This is the deck of a palletizing robot's turntable, 120 a year. Sizes run from the turning axis, x to the rear and y to one side. Underneath, a drum 431.8 mm across with a 9.5 mm wall is welded on and holds gear grease; a frame of 51 mm square tube runs under the rim. On top stands a welded column, 305 mm along x by 152 mm, centred at x −124, y 141. It brings 7.4 kN m fore and aft, and the waist adds 5.8 kN m about the axis. A fixed 80 mm tube passes through the middle, sealed by an 80 x 100 x 10 lip seal flush with the top. A servo's 70 mm pinion is lowered through at x 167, y 15, under a welded motor plate. A cable guide needs four M6 threads at x ±52, y ±40, and the grease room needs two M16 x 1.5 plugs.

The column's foot reaches beyond the drum, so the deck itself bends under it. I use 25.4 mm S235 plate, cut by plasma. At 720 by 600 mm it extends 83 mm past the column in front and at the side; the rim frame, set in by 10 mm, still clears the foot by 22 mm.

The seal's seat is 100 mm across and 10 mm deep, above an 84 mm hole that clears the fixed tube by 2 mm all round. Welding would pull this seat out of true, so it is bored after the base has been welded and stress-relieved. The pinion's hole is 78 mm, 4 mm clear of the teeth, and its rim takes a seal weld to the motor plate.

The M6 threads are blind, 12 mm deep, so no grease climbs past their screws. Both plug holes lie over the drum on the side away from the column, where a spanner has room. The outer edges are broken by 0.5 mm for hands and paint.

CAD program (CadQuery, mm):

```python
"""Platform."""

import math
import cadquery as cq

PLATE_25 = 25.4
LEAD = 0.8  # lead-in chamfers
EDGE_BREAK = 0.5  # on the open cut edges of pieces that are too large to tumble
PITCH = {3: 0.5, 4: 0.7, 5: 0.8, 6: 1, 8: 1.25, 10: 1.5, 12: 1.75, 16: 2}
TAP_DRILL = {3: 2.5, 4: 3.3, 5: 4.2, 6: 5, 8: 6.8, 10: 8.5, 12: 10.2, 16: 14}
TUBE_D = 80
PLATFORM_L = 720
PLATFORM_W = 600
SEAL_D, SEAL_T = 100, 10  # shaft seal 80 x 100 x 10
FILLER_PLUGS = [(-34, -130), (22, -156)]
FILLER = 16
PINION_WAY = 78
GUIDE_POSTS = (104, 80)
MODULE = 2.5
GEAR_TEETH = 108
PINION_TEETH = 26
GEAR_CENTRES, WAIST_MOTOR_BEARING = MODULE * (GEAR_TEETH + PINION_TEETH) / 2, 5  # the servo lifts straight out, past the shoulder housing


def polar(radius, angle):
    return radius * math.cos(math.radians(angle)), radius * math.sin(math.radians(angle))


def blind_thread(body, size, depth):
    """A tapped hole whose drill goes three pitches deeper."""
    return body.cboreHole(TAP_DRILL[size], size, depth, depth + 3 * PITCH[size])


WAIST_MOTOR_AT = polar(GEAR_CENTRES, WAIST_MOTOR_BEARING)

part = (
    cq.Workplane("XY")
    .box(PLATFORM_L, PLATFORM_W, PLATE_25, centered=(True, True, False))
    .edges("|Z")
    .fillet(4)
    .faces("<Z or >Z")
    .edges()
    .chamfer(EDGE_BREAK)
    .faces(">Z")
    .workplane(origin=(0, 0, PLATE_25))
    .cboreHole(TUBE_D + 4, SEAL_D, SEAL_T)
    .faces(">Z")
    .edges(cq.selectors.RadiusNthSelector(-1))
    .chamfer(LEAD)
    .faces(">Z")
    .workplane(origin=(0, 0, PLATE_25))
    .pushPoints([WAIST_MOTOR_AT])
    .hole(PINION_WAY)  # its rim takes a seal weld to the motor plate
    .pushPoints(FILLER_PLUGS)
    .hole(FILLER)
)
part = blind_thread(part.rarray(*GUIDE_POSTS, 2, 2), 6, 12)

result = part
```
